If control of the robot's waist is lost, a solid piece on the turning part must hit a buffered lever on the fixed part. Please design that piece; we build 300 arms a year, with one in each.

Datum: waist axis and the turret's underside. It hangs from a flat iron pad there, 90 mm long round the rim, that reaches 173 mm out. The lever lies between 23 and 48 mm below the datum. Its tip is a 9 mm radius, centred 156 mm from the axis and opposite the block's home position. Contact must come when the waist has turned 172° either way.

The blow is 14 kN, tangential. In between, the piece must pass the base, which reaches 145 mm out, and a screw head whose top is 42 mm below the datum. The lever's pads begin 182 mm out.

Contact at 172° fixes the width. The lever's tip then lies 8° from the block's middle, so the half-width is 156 × sin 8° − 9 = 12.7 mm. The striking post is 25 mm wide.

The post is 25 × 25 mm and hangs 40 mm down. That overlaps the lever by 17 mm and passes 2 mm above the screw head. Centred 159 mm out, it runs between base and pads.

A plate on top, 80 × 25 × 10 mm, makes it a T. The blow acts about 21.5 mm below this plate: 14,000 × 21.5 / 2,604 mm³ = 116 MPa, well within C45, which also resists denting better than mild steel. It is milled from bar in one piece, so no weld sits at the most loaded corner. The plate works harder than the post: tipping puts 14,000 × 31.5 / 54 = 8,170 N on each screw, 14.5 mm from the post, and bends the 25 × 10 mm section there at 8,170 × 14.5 / 417 mm³ = 284 MPa. Normalised C45 yields at about 305 MPa, which is too close, so the bar must be ordered quenched and tempered, for 430 MPa.

Two M8 screws, 54 mm apart, hold it against tipping. A 10 mm dowel between them takes the sideways force; even carrying all 14 kN it sees 178 MPa in shear. The dowel is tight in the block, so it comes off with it.

CAD program (CadQuery, mm):

```python
"""Stop block."""

import math
import cadquery as cq

TIGHT = 0.02  # off the seat of a bearing or a dowel
CLEARANCE = {3: 3.4, 4: 4.5, 5: 5.5, 6: 6.6, 8: 9, 10: 11, 12: 13.5, 16: 18, 20: 22}
DRILL_POINT = 140

PIN_D, PIN_LENGTH = 10, 20  # the dowel between block and turret
J1_FACE = 229  # the turret's underside
STOP_X, STOP_W, STOP_LENGTH, STOP_T, STOP_DROP = 159, 25, 80, 10, 40
STOP_BOLT_D = 8
STOP_BOLTS = [(0, y) for y in (-27, 27)]

# it takes the blow off the screws
dowel_r = (PIN_D - TIGHT) / 2
dowel_depth = PIN_LENGTH / 2 + 1.5
dowel_point = dowel_r / math.tan(math.radians(DRILL_POINT / 2))
stop_dowel = (
    cq.Workplane("XZ", origin=(STOP_X, 0, J1_FACE))
    .polyline([(0, 0), (dowel_r, 0), (dowel_r, -dowel_depth), (0, -dowel_depth - dowel_point)])
    .close()
    .revolve(360, (0, 0, 0), (0, 1, 0))
)

top = cq.Workplane("XY", origin=(STOP_X, 0, J1_FACE))
result = (
    top.rect(STOP_W, STOP_LENGTH)
    .extrude(-STOP_T)
    .union(top.rect(STOP_W, STOP_W).extrude(-STOP_DROP))
    .pushPoints(STOP_BOLTS)
    .hole(CLEARANCE[STOP_BOLT_D], STOP_T)
    .cut(stop_dowel)
)
```
